On each side of a one-person multicopter, a short upright joins the lower rail to the side rotor's arm and gathers the members that meet there. Datum: the lower rail's outer face, at the rail's mid-height; distances run outward and up.

- All neighbours are 30 mm square tube in aluminium 6061, permanently joined.
- The lower rail is 30 mm high. The arm's underside is 195 mm up.
- Two sills leave forward and rearward, 19.9 degrees outward of the rail's direction. Their axes start 20 mm out, 15 mm ahead of and behind the datum, at its height.
- A brace leaves outward from 1 mm up, rising at 15 degrees. With the rotor at 380 N it pulls with about 1.75 kN.
- Each sill's whole end must land on the upright, with room for its joint.
- Two are needed a year.

The sills set the section. Cut at 19.9 degrees, a 30 mm tube has an end 30 / cos 19.9 = 31.9 mm wide, which overhangs a 30 mm post before any weld is laid. I take rectangular tube, 40 x 30 x 2 mm, with the 40 mm side across the craft. Centred 20 mm from the rail, it leaves 4 mm for the bead on each side of the sill.

The post is 210 mm long, from the lower rail's underside to the arm's underside, so both ends are square saw cuts. At the foot, the brace's end is 31 mm high and just fits above the post's lower edge.

The brace's level pull, 1.75 kN x cos 15 = 1.69 kN, crosses to the rail through two 2 mm walls. Over the brace's height that is 1,690 / (2 x 2 x 31) = 14 MPa, far below the 110 MPa or so at which 6061 yields beside a weld. The alloy matches its neighbours and welds to them.

CAD program (CadQuery, mm):

```python
"""Middle post. It lies along x with its foot at x = 0; on the craft x points up and y outward.
The origin, the middle of the foot, is 20 mm outward of the datum and 15 mm below it."""

import cadquery as cq

TUBE = 30
WALL = 2
LOW_Z, UP_Z = 72, 282  # the two planes of tubes
MID_W = 40  # the middle post is 40 x 30, so that a sill's whole mitre and its bead land on it

result = (
    cq.Workplane("YZ")
    .rect(MID_W, TUBE)
    .rect(MID_W - 2 * WALL, TUBE - 2 * WALL)
    .extrude(UP_Z - LOW_Z)
)
```
